- The floor of a small wooden box that houses a battery-driven automaton. It carries the works and must slide in from below and come out again for repair.
- Datum: centre of its inner face; x across, y along the box, which is 85 x 120 mm outside.
- The walls leave a space 6 mm high for it. At the middle of each long wall a tab 28 mm wide and 6 mm thick reaches down to the underside; at each short wall the tab is 17 mm wide.
- A wooden block, 64 x 107.8 mm with 4 mm corner radii, stands centred on it. The block's underside lies 1 mm below the datum face. One screw through each short wall into the end of the block holds block and floor in the box.
- A hatch, 54 x 96 mm with 5 mm corner radii, passes through it centrally and closes against the block.
- It stands on a desk in heated rooms under a total of 350 g.
- 600 a year.

The floor has to match the box, locate the block and still leave a large way through to the works. I rout it from 6 mm walnut, which fills the height the walls leave.

The notches for the wall tabs are 28.2 and 17.2 mm wide and 6.2 mm deep, so there is 0.1 to 0.2 mm between floor and tab and the piece slides in dry. Small 1.5 mm reliefs clear the inside corners that a round cutter would leave filled.

A recess 1 mm deep, 64.2 x 108 mm, locates the block for gluing. The opening of 55 x 97 mm gives the hatch 0.5 mm all round, enough for some swelling. What remains is a frame, only about 5 mm wide at the end notches. That is weak on its own, so the block is glued on before the floor is handled much; the ledge along each side of the opening is 4.6 mm wide. The outer edges are rounded to 1.5 mm.

The model, in CadQuery:

```python
"""Bottom, drawn upside down: the middle of its inner face is the origin, and z points to the underside."""

import math

import cadquery as cq

BOX_W = 85
BOX_L = 120
PANEL = 6
EDGE_R = 1.5
SIDE_TAB, END_TAB = 28, 17
GLUE_PLAY = 0.2
RELIEF_D = 1.5  # drilled relief in the inside corners of the tab joints
BOTTOM_PLAY = 0.2  # the bottom carries the works, and slides in dry between the walls' tabs
BED_W = 64
BED_R = 4
BED_HOUSING = 1
BED_L = BOX_L - 2 * PANEL - BOTTOM_PLAY
HATCH_W = 54
HATCH_L = 96
HATCH_R = 5
HATCH_PLAY = 1
UP = (True, True, False)

HALF_W = BOX_W / 2
HALF_L = BOX_L / 2
SIDE_NOTCH, END_NOTCH = ((tab + GLUE_PLAY) / 2 for tab in (SIDE_TAB, END_TAB))
NOTCH_DEPTH = PANEL + BOTTOM_PLAY


def rounded_block(width, length, height, radius):
    return cq.Workplane("XY").box(width, length, height, centered=UP).edges("|Z").fillet(radius)


side_notches = (
    cq.Workplane("XY")
    .pushPoints([(-HALF_W, 0), (HALF_W, 0)])
    .rect(2 * NOTCH_DEPTH, 2 * SIDE_NOTCH)
    .extrude(PANEL)
)
end_notches = (
    cq.Workplane("XY")
    .pushPoints([(0, -HALF_L), (0, HALF_L)])
    .rect(2 * END_NOTCH, 2 * NOTCH_DEPTH)
    .extrude(PANEL)
)

# Centres of the holes that clear the notches' inside corners
inset = (RELIEF_D / 2 - 0.02) / math.sqrt(2)
relief_spots = [
    (sx * x, sy * y)
    for x, y in (
        (HALF_W - NOTCH_DEPTH + inset, SIDE_NOTCH - inset),
        (END_NOTCH - inset, HALF_L - NOTCH_DEPTH + inset),
    )
    for sx in (-1, 1)
    for sy in (-1, 1)
]
reliefs = cq.Workplane("XY").pushPoints(relief_spots).circle(RELIEF_D / 2).extrude(PANEL)

board = (
    cq.Workplane("XY")
    .box(BOX_W, BOX_L, PANEL, centered=UP)
    .edges("|Z or >Z")
    .fillet(EDGE_R)
    .cut(side_notches)
    .cut(end_notches)
    .cut(reliefs)
)

bed = rounded_block(BED_W + GLUE_PLAY, BED_L + GLUE_PLAY, BED_HOUSING, BED_R)
hatch = rounded_block(HATCH_W + HATCH_PLAY, HATCH_L + HATCH_PLAY, PANEL, HATCH_R + HATCH_PLAY / 2)

result = board.cut(bed).cut(hatch)
```
